Three screw clamps sit side by side in this insulating block, four of which go into each mains monitoring relay. Datum in mm: x from the middle, y back from the front, z up from the underside.

- Poles at x -7.5, 0 and 7.5. M3 screws along y at z 4, head 5.2 across, underside at y 4.5; they must not fall out.
- Steel cages 5.6 square, sliding 3 along y, rearmost point y 15.3; the block takes their torque, 1 N·m.
- Current bars 2.9 x 0.8 at y 10.9, pressed in from below to z 7.8.
- Wires to 2.5 mm² enter from above behind the bar; 50 N pull.
- Case: 22.5 wide, side walls inside x ±10.05; roof 1.5 thick, its top at z 0 on one side and 0.2 lower on the other (0.5° mould draft), open from y 3.0 to 12.7; a lip overhangs from y 18.4 at z 8.3.
- Circuit board: face at x 6, edge at z -3.2; the block stands on it for soldering.
- The next block starts at y 20.5, z 11.25.
- IP20, 480 V between poles, 200,000 a year.

Soldering heat and screw torque point to flame-retardant polyamide 6, moulded with slides at front and rear. The shape is symmetrical from left to right, so the same block also works upside down.

Each cage slides in a pocket 6.1 mm square at the rear, closed all round so that its flanks take the torque. The pocket runs 5.2 mm past the open cage, which lengthens the surface path to the next pole. In front, a 4.6 mm bore holds back the 5.2 mm screw head but admits the driver.

The wire entry is 4.9 mm wide and funnels down to 3.6 × 3 mm, level with the bar's face, so strands do not catch. Ribs standing 2 mm proud separate the screws, and slots 1.3 mm wide separate the entries.

Below, a skirt with 0.85 mm walls puts each bar in its own cell and laps inside the side walls. Its toe hooks under the roof, the rear step goes under the lip, and its feet stand on the board.

The part in FreeCAD (millimetres):

```python
"""Carrier."""

import math
import FreeCAD as App
import Part
from FreeCAD import Vector

WIDTH = 22.5
HALF = WIDTH / 2
EDGE_R = 0.5
WALL = 1.5
SIDE = 1.2
INNER = HALF - SIDE
DRAFT, PLAY = 0.5, 0.1
LEAN = HALF * math.tan(math.radians(DRAFT))  # how far the case's roof falls over half the width, by its own draft
PITCH, POLES = 7.5, 3
POLE_X = [(i - 1) * PITCH for i in range(POLES)]
BLOCK_D = 20.5
BLOCK_H = 11.25
STEP_Y, STEP_Z = 18.3, 8.25
SLANT_Y, SLANT_Z = 2.3, 6.5
RIB_OUT, RIB_W, RIB_Z = 2, 1.4, 9.2
ENTRY_W, ENTRY_Y, SLOT_W = 4.9, 4.5, 1.3
SCREW_Z, BORE_D, LIP = 4, 4.6, 2.6
FLOOR_Z, ROOM, THROAT_W, THROAT_FLAT = 9, 6.1, 3.6, 2
SKIRT_Y, SKIRT_END, SKIRT_H, SKIRT_T, CEILING, FOOT_H = 3.2, 12.5, 3, 0.85, 1, 4
PARTITION_X, TOE, TOE_GAP = 2.5, 1.2, WALL + 2 * LEAN
SHANK = 6
HEAD_Y = 4.5
CAGE_W = 5.6
OPENING = 3
STRIP = 0.8
TONGUE_W = 2.9
BAR_Y, CAGE_TOP = HEAD_Y + SHANK + STRIP / 2, SCREW_Z + CAGE_W / 2
BOARD_X = 6


def block(xs, ys, zs):
    return Part.makeBox(xs[1] - xs[0], ys[1] - ys[0], zs[1] - zs[0], Vector(xs[0], ys[0], zs[0]))


def profile(points, width):
    """A (y, z) outline, extruded to a width centred on x = 0"""
    corners = [Vector(-width / 2, y, z) for y, z in points]
    return Part.Face(Part.makePolygon(corners + corners[:1])).extrude(Vector(width, 0, 0))


def pockets():
    """Closed all round, so that they take the screws' torque; loaded from the rear, where they run 5 past the open cage"""
    rear = ROOM / 2
    front = rear - (BLOCK_D - LIP) * math.tan(math.radians(DRAFT))
    return [
        Part.makeWedge(
            x - front, LIP, SCREW_Z - front, SCREW_Z - rear, x - rear,
            x + front, BLOCK_D, SCREW_Z + front, SCREW_Z + rear, x + rear,
        )
        for x in POLE_X
    ]


def skirt():
    """A cell round each bar that laps inside the case's side walls; its toe hooks under the roof, its feet stand on the board"""
    side, front, back = INNER - PLAY, SKIRT_Y + SKIRT_T, SKIRT_END - SKIRT_T
    cells = (
        block((-side, side), (SKIRT_Y, SKIRT_END), (-SKIRT_H, 0))
        .fuse(block((-BOARD_X, BOARD_X), (SKIRT_Y, SKIRT_END), (-FOOT_H, 0)))
        .fuse(block((-side, side), (SKIRT_Y - TOE, SKIRT_Y), (-SKIRT_H, -TOE_GAP)))
    )
    for xs in ((SKIRT_T - side, -PARTITION_X - SKIRT_T), (-PARTITION_X, PARTITION_X), (PARTITION_X + SKIRT_T, side - SKIRT_T)):
        cells = cells.cut(block(xs, (front, back), (-FOOT_H, -CEILING)))
    return cells.removeSplitter()


def funnel_outline(w, d, x, z):
    right = [(THROAT_FLAT / 2, 0), (w / 2, (w - THROAT_FLAT) / 2), (w / 2, d)]
    outline = right + [(-u, v) for u, v in reversed(right)]
    corners = [Vector(x + u, BAR_Y + STRIP / 2 + v, z) for u, v in outline]
    return Part.makePolygon(corners + corners[:1])


rib = profile([(-RIB_OUT, 0), (SLANT_Y, 0), (SLANT_Y, RIB_Z), (-RIB_OUT, SLANT_Z)], RIB_W)
nose = Vector(0, -RIB_OUT, SLANT_Z)
rib = rib.makeFillet(1.5, [e for e in rib.Edges if e.CenterOfMass.isEqual(nose, 1e-5)])
rims = []
for edge in rib.Edges:
    c = edge.CenterOfMass
    if abs(c.x) > RIB_W / 4 and c.y < 1 and c.z > 1:
        rims.append(edge)
rib = rib.makeFillet(EDGE_R, rims)

carrier = profile(
    [(0, 0), (BLOCK_D, 0), (BLOCK_D, STEP_Z), (STEP_Y, STEP_Z), (STEP_Y, BLOCK_H), (SLANT_Y, BLOCK_H), (0, SLANT_Z)],
    WIDTH,
)
for i in range(POLES + 1):  # ribs between the screws
    carrier = carrier.fuse(rib.translated(Vector((i - POLES / 2) * PITCH, 0, 0)))

# Drafted envelope, drawn upright along y and then turned to stand along z
height = BLOCK_H + 1
inset = height * math.tan(math.radians(DRAFT))
envelope = Part.makeWedge(
    -HALF, 0, -BLOCK_D, -BLOCK_D + inset, -HALF + inset,
    HALF, height, BLOCK_D, BLOCK_D - inset, HALF - inset,
).rotated(Vector(0, 0, 0), Vector(1, 0, 0), 90)
carrier = carrier.common(envelope).removeSplitter()
carrier = carrier.fuse(skirt()).cut(pockets())

for x in POLE_X:
    carrier = carrier.cut(block((x - ENTRY_W / 2, x + ENTRY_W / 2), (ENTRY_Y, BLOCK_D), (FLOOR_Z, BLOCK_H)))
    # The bar's slot, in which its tip ends below a finger's reach, and the wire's funnel, which is flush with the bar
    slot_w, slot_d = TONGUE_W + PLAY, STRIP + PLAY
    slot = block(
        (x - slot_w / 2, x + slot_w / 2), (BAR_Y - slot_d / 2, BAR_Y + slot_d / 2), (-CEILING, FLOOR_Z)
    )
    funnel = Part.makeLoft(
        [funnel_outline(THROAT_W, OPENING, x, CAGE_TOP), funnel_outline(ENTRY_W, OPENING + 1, x, FLOOR_Z)],
        True,
    )
    carrier = carrier.cut(slot).cut(funnel)

for x in (-PITCH / 2, PITCH / 2):  # creepage slots
    carrier = carrier.cut(block((x - SLOT_W / 2, x + SLOT_W / 2), (ENTRY_Y, BLOCK_D), (STEP_Z, BLOCK_H)))

bores = [
    Part.makeCylinder(BORE_D / 2, LIP + 0.2, Vector(x, 0, SCREW_Z), Vector(0, 1, 0))
    for x in POLE_X
]

result = carrier.cut(bores).removeSplitter()
Part.show(result)
```
